Twelve of these hang round a centrifuge rotor, 30° apart, and each holds two tube sleeves that swing outward as it spins. That makes 36,000 a year.

Take the pivot line as datum; it runs 95 mm from the rotor axis. Two fixed lugs lie on it and point at each other. They are 6 mm round with flats 4.76 mm apart, above and below. Their tips are 26 mm apart, the arms behind them 35.8 mm.

The sleeves are 18.4 mm across and hang loose by 22 mm collars. The collars' undersides lie 13 mm above the pivot line, their centres 14 mm to each side of it.

The part swings freely from 15° inward to 99° outward and must not leave its lugs there. Tipped well beyond, it should come off without tools. At 366.5 rad/s each full sleeve pulls 716 N, and the part's own mass adds to that. It is cleaned in steam at 121 °C.

36,000 a year justify a progressive die, so the carrier is one folded piece of 3.04 mm sheet. Two 29 mm rings hold the sleeves in 19 mm holes. The 35 mm wide middle folds down into two cheeks, which hang on the lugs with 0.4 mm of play to each arm.

The part weighs about 36 g and adds 0.036 × 0.086 × 366.5² = 420 N to the sleeves' 1,430 N. Each lug thus takes 925 N, which bears on its cheek with 925 / (4.76 × 3.04) = 64 MPa. Bending round the rings and folds is worse, an estimated 420 MPa still to be tested, so the steel is 420 stainless, hardened after forming. The inner bend radius of 4.6 mm and the 2.5 mm fillets beside the rings avoid sharp corners there.

Each 6.2 mm eye opens into a slanting 5.16 mm slot. It passes the lug's flats only near 60° inward or 120° outward, both outside the working swing.

The part in build123d (millimetres):

```python
"""Carrier. About its pivot."""

from build123d import *

STAR_T = 4.76
CARRIER_T, CARRIER_W, CARRIER_TOP, PITCH, SEAT_D, LOBE_D, LOBE_FILLET = 3.04, 35, 13, 28, 19, 29, 2.5
CHEEK_L, CHEEK_FOOT, CHEEK_LOW, CHEEK_R, EYE_D, UNHOOK = 24, 20, 5.5, 4.6, 6.2, -60
FOLD_Z = CARRIER_TOP - CARRIER_T - CHEEK_R
COLLAR_R = 0.4
CUT = Mode.SUBTRACT


def outline(corners):
    """A face from corners (x, y) or (x, y, radius)."""
    with BuildSketch() as sketch:
        Polygon(*[c[:2] for c in corners], align=None)
        for x, y, radius in (c for c in corners if len(c) > 2 and c[2]):
            fillet(sketch.vertices().sort_by_distance((x, y, 0))[0], radius)
    return sketch.sketch


def carrier_plan():
    """From above: a ring round each seat, and the wider middle that folds down into the cheeks."""
    with BuildSketch() as plan:
        with GridLocations(0, PITCH, 1, 2):
            Circle(LOBE_D / 2)
        Rectangle(CARRIER_W, CHEEK_L)
        fillet(plan.vertices().sort_by_distance((0, 0, 0))[:4], LOBE_FILLET)
    return plan.sketch


def carrier_cheek():
    """The keyhole passes the flats of the rotor's lug only when the carrier is turned out of its working swing."""
    with BuildSketch() as cheek:
        add(outline([(CHEEK_L / 2, FOLD_Z), (-CHEEK_L / 2, FOLD_Z), (-CHEEK_FOOT / 2, -CHEEK_LOW, 3), (CHEEK_FOOT / 2, -CHEEK_LOW, 3)]))
        Circle(EYE_D / 2, mode=CUT)
        Rectangle(STAR_T + 0.4, 2 * CHEEK_LOW, rotation=UNHOOK + 90, align=(Align.CENTER, Align.MAX), mode=CUT)
    return cheek.sketch


with BuildPart() as back:
    with BuildSketch(Plane.XZ), Locations((0, FOLD_Z)):
        SlotOverall(CARRIER_W, 2 * (CHEEK_R + CARRIER_T))
    extrude(amount=PITCH + LOBE_D, both=True)
    extrude(Pos(0, 0, FOLD_Z) * carrier_plan(), CARRIER_TOP, mode=Mode.INTERSECT)
with BuildPart() as carrier:
    thicken(back.faces().filter_by(lambda face: face.normal_at().Z > 0.1), -CARRIER_T)
    for side in (1, -1):
        extrude(Plane.YZ.offset(side * CARRIER_W / 2) * carrier_cheek(), CARRIER_T, (-side, 0, 0))
    with Locations((0, 0, CARRIER_TOP)), GridLocations(0, PITCH, 1, 2):
        CounterSinkHole(SEAT_D / 2, (SEAT_D + COLLAR_R) / 2, counter_sink_angle=90)

result = carrier.part
```
